A cleaning trolley slides 550 mm sideways, and an energy chain brings its cable and air hoses. This arm holds the chain's moving end and leads the lines on to the trolley.

- It is fixed to the front of a steel trolley beam, 100 mm high; the arm's centre lies 28 mm above the beam's.
- The chain's end bracket meets the arm's end 705 mm right of the trolley's middle. The chain is 54 mm wide outside and 44 mm inside.
- The bracket's tongue lies on top of the arm, with two M5 screws 30 mm apart across it and 14 mm from the arm's end.
- Four lines, 6 to 10 mm thick, leave the chain end-on. The first turns off toward the wash box about 370 mm from the middle.
- Solvent may drip on it.
- One per machine, 25 a year.

The lines leave the chain end-on, exactly where the arm has to be. A solid arm would force them round it, so I make the arm hollow and run them through.

Square tube, 60 × 60 × 5 mm in S235, has 50 mm inside. That is wider than the chain's 44 mm, so no line meets an edge as it enters. Outside, 60 mm is wider than the 54 mm bracket, and the flat side gives a good seam against the beam.

The tube is 305 mm long. From the chain's end at 705 mm it reaches back to 400 mm, which leaves the lines 30 mm in the open before the first turns off.

Two M5 threads in the top wall hold the chain's tongue. The 5 mm wall gives them a full diameter of thread. Saw, drill jig, tap and file are all it takes; it is powder coated after welding. The first line bends away only 30 mm beyond one of the tube's mouths, and on a sharp sawn edge the lines would chafe there. So both inner edges are filed to a radius of 1 mm before the arm is welded on.

The part in CadQuery (millimetres):

```python
"""Chain arm, about its own middle: x runs to the right along the beam, z up. The trolley's middle lies at x = -552.5."""

import cadquery as cq

TUBE_WALL = 5
CHAIN_ARM_X = (400, 705)
CHAIN_ARM = 60
MOUTH_R = 1  # filed on the inner edge of both ends, so that the lines don't chafe
SIDES = (1, -1)


def box_tube(w, h, wall, length):
    """Hollow section about the origin, along x, w on the y axis, h on z."""
    outside = cq.Workplane("XY").box(length, w, h).edges("|X").fillet(2 * wall)
    inside = cq.Workplane("XY").box(length, w - 2 * wall, h - 2 * wall).edges("|X").fillet(wall)
    return outside.cut(inside)


LENGTH = CHAIN_ARM_X[1] - CHAIN_ARM_X[0]
BORE = CHAIN_ARM / 2 - TUBE_WALL
ARM_SCREWS = [(CHAIN_ARM_X[1] - 14 - sum(CHAIN_ARM_X) / 2, s * 15) for s in SIDES]

tube = box_tube(CHAIN_ARM, CHAIN_ARM, TUBE_WALL, LENGTH)
tube = (
    tube.faces("|X")
    .edges(cq.selectors.BoxSelector((-LENGTH, -BORE - 0.5, -BORE - 0.5), (LENGTH, BORE + 0.5, BORE + 0.5)))
    .fillet(MOUTH_R)
)

# Holes through the upper wall
screw_holes = (
    cq.Workplane("XY", origin=(0, 0, CHAIN_ARM / 2))
    .pushPoints(ARM_SCREWS)
    .circle(5 / 2)
    .extrude(-(TUBE_WALL + 0.01))
)

result = tube.cut(screw_holes)
```
